One side of a box pedestal that carries a robot arm.

- Four sides form a square box, 750 mm outside. All four should be the same piece.
- Below is a floor plate, above it a top plate; 772 mm lies between their faces. Both are welded to the side.
- On two of the sides, two ribs 160 mm deep end against the inner face, directly under the top plate.
- Loads on the whole box: 16.5 kN m of tilt and 4.4 kN m of twist.
- The arm reaches 2.05 m, and the pedestal may add no more than 0.1 mm of movement there under that tilt.
- Dry indoor floor. 800 pieces a year.

Stiffness settles this piece. Tilt puts 16.5 / 0.74 = 22 kN into one side, only 3 MPa in a 10 mm plate.

With 10 mm walls the box has a second moment of 2.7 × 10⁹ mm⁴. It leans by 16.5 × 10⁶ × 772 / (210,000 × 2.7 × 10⁹) = 0.00002 rad, about 0.05 mm at the arm's reach. Half the thickness would use up nearly the whole 0.1 mm.

The plate is 740 mm wide, one thickness less than the box. Each side butts against the next one's face, going round, so four equal plates close the square and every corner offers a fillet weld. The height is the full 772 mm.

It is a plain rectangle of S235, laser cut. It needs no holes or folds, and its edges disappear in the joints, all but one. One upright edge of each side stays bare as an outer corner of the box, where a hand meets it, and as cut it would be sharp over all 772 mm. That edge alone has a 0.4 mm chamfer, which also shows the welder which way round the plate goes.

The model, in CadQuery:

```python
"""Pedestal wall."""

import cadquery as cq

FOOT_Z = 825
FLOOR_THICK = 10
PEDESTAL_HALF = 375
PEDESTAL_WALL_THICK = 10
TOP_THICK = 20
SEAT_THICK = 23
BREAK = 0.4  # chamfer on the cut edge that a hand meets
TOP_Z = FOOT_Z - SEAT_THICK - TOP_THICK
PEDESTAL_WALL = (2 * PEDESTAL_HALF - PEDESTAL_WALL_THICK, TOP_Z - FLOOR_THICK)


def upright_plate(width, height, thick):
    return cq.Workplane("XY").box(width, thick, height, centered=(True, False, False))


result = (
    upright_plate(*PEDESTAL_WALL, PEDESTAL_WALL_THICK)
    .faces(">X")
    .edges("|Z and >Y")
    .chamfer(BREAK)  # the box's bare outer corner
)
```
